Inside the rear of a combat robot, a battery socket and a beacon sensor must both face backward from the side of an upright bulkhead. With the robot lying top down, and seen from the axle's height and the bulkhead's flat face, both are centred 26 mm out from the face: the socket 52 mm down, with a 19 x 9 mm body and a flange held by M3 screws 11 mm above and below its centre, and the sensor 84 mm down, with an M8 barrel and a 13 mm nut. The bulkhead has 4.5 mm holes 63 and 87 mm down, 11 mm behind the plane on which socket and sensor sit; a gloved hand pulls the plug with up to 50 N, the robot shakes hard, and one is needed a year.

One panel facing backward and one foot along the bulkhead make an L, so the part is a laser-cut blank with a single bend. 5052-H32 takes a 3 mm inside radius at 3 mm thickness without cracking.

The thickness comes from the socket's screws. They are M3 and are tapped straight into the panel, so 3 mm gives a full diameter of thread and no nuts have to be held behind it. Strength follows by itself: 50 N at 26 mm from the bulkhead bends the 64 mm high panel with 14 MPa.

The window is 19.8 x 9.8 mm and the sensor's hole 8.8 mm, each 0.8 mm over size for the laser's tolerance. Below the socket's lower screw there is room for the sensor's nut.

The foot runs 21 mm back from the panel's front, with two 4.8 mm holes for M4 screws at the bulkhead's holes. They stand 24 mm apart, so the bracket cannot turn.

The part in CadQuery (millimetres):

```python
"""Sensor bracket, as it lies with the robot top down.

x runs from the robot's middle, with the bulkhead's face at x = 141; y runs up from the axle's height.
z runs forward from the panel's front, so socket and sensor sit on z = -3.
"""

import cadquery as cq

OUTER_X = 147
EYE_D = 8
BULKHEAD_T = 12
BULKHEAD_X = OUTER_X - BULKHEAD_T / 2
BRACKET_T, BRACKET_FOOT, BRACKET_SCREW_BACK, BRACKET_SCREW_ZS = 3, 21, 14, (-63, -87)
PANEL_X = 97
PANEL_ZS = (-100, -36)
SOCKET_X, PACK_SOCKET_Z, LINK_Z = 115, -52, -84
PACK_PLUG = (19, 9)  # the battery pack's socket body
SOCKET_SCREWS = 22
COARSE, CUT_PLAY = {3: 3.6, 4: 4.8, 5: 5.8, 6: 7}, 0.8  # holes and windows that the laser cuts

BRACKET_EDGE = BULKHEAD_X - 2 * BRACKET_T  # where the bend begins
SENSOR_THREADS = [(SOCKET_X, PACK_SOCKET_Z + way * SOCKET_SCREWS / 2) for way in (-1, 1)]

# The bent strip: panel face, bend and foot
bracket = (
    cq.Workplane("XZ", origin=(0, PANEL_ZS[1], 0))
    .moveTo(PANEL_X, 0)
    .lineTo(BRACKET_EDGE, 0)
    .tangentArcPoint((BULKHEAD_X, -2 * BRACKET_T), relative=False)
    .lineTo(BULKHEAD_X, -BRACKET_FOOT)
    .lineTo(BULKHEAD_X - BRACKET_T, -BRACKET_FOOT)
    .lineTo(BULKHEAD_X - BRACKET_T, -2 * BRACKET_T)
    .tangentArcPoint((BRACKET_EDGE, -BRACKET_T), relative=False)
    .lineTo(PANEL_X, -BRACKET_T)
    .close()
    .extrude(PANEL_ZS[1] - PANEL_ZS[0])
)

# The pack's socket with its threads, and under it the beacon sensor's eye
bracket = (
    bracket.copyWorkplane(cq.Workplane("XY"))
    .pushPoints([(SOCKET_X, PACK_SOCKET_Z)])
    .rect(PACK_PLUG[0] + CUT_PLAY, PACK_PLUG[1] + CUT_PLAY)
    .cutBlind(-BRACKET_T)
    .pushPoints([(SOCKET_X, LINK_Z)])
    .hole(EYE_D + CUT_PLAY, BRACKET_T)
    .pushPoints(SENSOR_THREADS)
    .hole(3, BRACKET_T)
)

# Screws into the bulkhead
bracket = (
    bracket.copyWorkplane(cq.Workplane("YZ", origin=(BULKHEAD_X, 0, 0)))
    .pushPoints([(z, -BRACKET_SCREW_BACK) for z in BRACKET_SCREW_ZS])
    .hole(COARSE[4], BRACKET_T)
)

result = bracket
```
